Wanted: the rotating body that carries the tune in a music box, one turn in 12 s, 100,000 a year.

Lengths are from its front end, along its axis. Eighteen comb tips stand 6.85 mm from the axis, on tracks 1 mm apart from 1 mm (treble) to 18 mm (bass). Pins must overlap them by 0.25 mm. The comb's teeth are 0.6 mm wide. The tune has 31 beats and 49 notes, at 36 beats to the turn.

In front, a plastic cap with a plug 2.5 mm long and 11.7 mm across its ribs is pressed in. At 20 mm a gear begins, with a 3 mm bore 4.4 mm long, free to turn about the drum's axis. Two springy fingers on it, opposite each other, each 28 degrees wide and at 4.6 to 5.6 mm radius, reach 11.65 mm inside and must drive the drum one way only, clockwise seen from the front. Behind the gear is a 3 mm bearing hole, from 24.5 to 26.7 mm.

Three teeth may pull at once, 0.4 N each.

Forty-nine separate pins a drum would be nearly five million a year, so the pins belong to the body. I mould it in 420 stainless powder and sinter it, with the axle in the same piece.

It is 13 mm across and 20 mm long, with an 11.6 mm bore. Pins 0.6 mm high reach the tips with the 0.25 mm asked for. They are cones with a 0.3 mm top. Four slides cover nine beat places each, so the outermost pins lean 40 degrees from the pull; 42-degree flanks let them draw.

A 1.5 mm web divides the inside. In front is the cap's seat. Behind is a socket 12 mm deep, with six saw teeth at its bottom that the gear's fingers push on one way and ride over the other.

The axle rises from the web, 3.4 mm thick at its foot and 2.92 mm where gear and bearing run. It ends 6.35 mm beyond the shell.

CAD program (CadQuery, mm):

```python
"""Drum shell."""

from math import cos, radians, sin, tan
import cadquery as cq

PAWL_ARC = 28
RATCHET_TEETH, RATCHET_R, RATCHET_L, RAMP_ARC, PAWL_PLAY = 6, 5.05, 1.5, 29, 1
DRUM_D, DRUM_L, DRUM_BORE, DRUM_EDGE = 13, 20, 11.6, 0.25
SOCKET_L, DRUM_WEB, STEM_D, FINE_DRAFT = 12, 1.5, 3.4, 0.5
PIN_TOP, PIN_H, PIN_FLANK = 0.3, 0.6, 42  # cones that draw from four slides
PLUG_L = 2.5
AXLE_D = 2.92
AXLE_L = 6.35
TRACK = 1
TRACK_SHIFT = 0.5
NOTES = [587, 659, 740, 784, 880, 880, 988, 1109, 1175, 1175, 1319, 1480, 1480, 1568, 1760, 1976, 2217, 2349]
TUNE = [(0, 11), (4,), (2, 8), (5,), (0, 14), (4,), (9, 12), (5,),
        (3, 13), (6, 10), (8, 15), (16,), (2, 17), (4,), (9, 14), (11,),
        (1, 13), (6,), (3, 15), (10,), (0, 14), (5,), (2, 12), (8,),
        (1, 13), (4,), (7, 10), (5,), (2, 9), (4,), (0, 8, 11)]
BEAT, FIRST_BEAT = 10, 8  # degrees of the drum to a beat, and the beat on which the tune begins


def track_y(tooth):
    """Where a tooth lies from the middle of the comb; the bass is next to the gear."""
    return ((len(NOTES) - 1) / 2 - tooth) * TRACK


def drum_body():
    """The shell without its pins: a seat for the cap, a web that carries the axle, and a socket for the pawls."""
    outer, bore, axle, slope = DRUM_D / 2, DRUM_BORE / 2, AXLE_D / 2, tan(radians(FINE_DRAFT))
    floor, end = DRUM_L - SOCKET_L, DRUM_L + AXLE_L
    web = floor - DRUM_WEB
    body = (
        cq.Workplane("XZ")
        .polyline([(0, web), (bore - (web - PLUG_L) * slope, web), (bore, PLUG_L), (bore, 2 * DRUM_EDGE), (bore + DRUM_EDGE, 0),
                   (outer, 0), (outer, DRUM_L), (bore, DRUM_L), (bore - SOCKET_L * slope, floor), (STEM_D / 2, floor),
                   (axle, DRUM_L), (axle, end - DRUM_EDGE), (axle - DRUM_EDGE, end), (0, end)])
        .close()
        .revolve(360, (0, 0, 0), (0, 1, 0))
    )
    # Saw teeth at the bottom of the socket
    ramp = radians(RAMP_ARC)
    foot = [(r * cos(ramp), r * sin(ramp)) for r in (bore + DRUM_EDGE, bore)]
    saw_tooth = (
        cq.Workplane("XY", origin=(0, 0, floor))
        .polyline([(RATCHET_R, 0), (bore + DRUM_EDGE, 0), *foot])
        .close()
        .extrude(RATCHET_L)
    )
    for i in range(RATCHET_TEETH):
        angle = PAWL_ARC / 2 + PAWL_PLAY + i * 360 / RATCHET_TEETH
        body = body.union(saw_tooth.rotate((0, 0, 0), (0, 0, 1), angle))
    return body


sunk, middle = 0.1, DRUM_L / 2 - TRACK_SHIFT
spots = [cq.Location((0, 0, 0), (0, 0, 1), -BEAT * (FIRST_BEAT + beat))
         * cq.Location((DRUM_D / 2 - sunk, 0, middle + track_y(tooth)), (0, 1, 0), 90)
         for beat, chord in enumerate(TUNE) for tooth in chord]
pin = cq.Solid.makeCone(PIN_TOP / 2 + (PIN_H + sunk) * tan(radians(PIN_FLANK)), PIN_TOP / 2, PIN_H + sunk)
pins = cq.Workplane("XY").newObject([pin.moved(spot) for spot in spots])

result = drum_body().union(pins)
```
